A status lamp on a circuit board has to be seen on top of a steel panel. Design the piece that brings its light up; we use 4,500 a year and have no money for a mould.

The panel is 3 mm thick and painted, with a 4.5 mm hole. The board lies parallel to it, its upper face 8 mm below the panel's underside. The lamp is centred under the hole and stands no more than 1 mm above the board. A push button with a 6.5 mm cap moves up and down 9 mm to one side. The piece should end level with the panel, must not be pushed out upward, and stays with the panel when the board is taken off. It carries no load. Hands and paper pass over it indoors.

With no mould, a small round part in clear plastic is best turned from acrylic rod and polished so that its ends pass light.

I start from 6 mm rod and turn down only the tip, to 4.2 mm, which leaves 0.3 mm of play for paint and glue. The remaining 6 mm body forms a collar that bears on the panel's underside, so the pipe can't be pushed out upward. It also gives the glue a ledge 0.75 mm wide round the hole, which keeps the pipe with the panel.

The tip is 3 mm long, level with the top face, with a 0.3 mm chamfer so that paper doesn't catch. The body reaches 6.5 mm down and ends 1.5 mm above the board: close to the lamp without touching it. Beside the button's cap 2.75 mm stays free.

The model, in CadQuery:

```python
"""Light pipe. Leads a lamp's light up to the top face of the panel (the "bed" in BED_T); its collar lies against the underside."""

import cadquery as cq

BED_T = 3
PIPE_D = 4.2
PIPE_COLLAR_D, PIPE_BELOW = 6, 6.5
EDGE = 0.3  # lead-in on turned edges

result = (
    cq.Workplane("XY")
    .circle(PIPE_COLLAR_D / 2)
    .extrude(-PIPE_BELOW)
    .union(cq.Workplane("XY").circle(PIPE_D / 2).extrude(BED_T))
    .faces(">Z")
    .edges()
    .chamfer(EDGE)
)
```
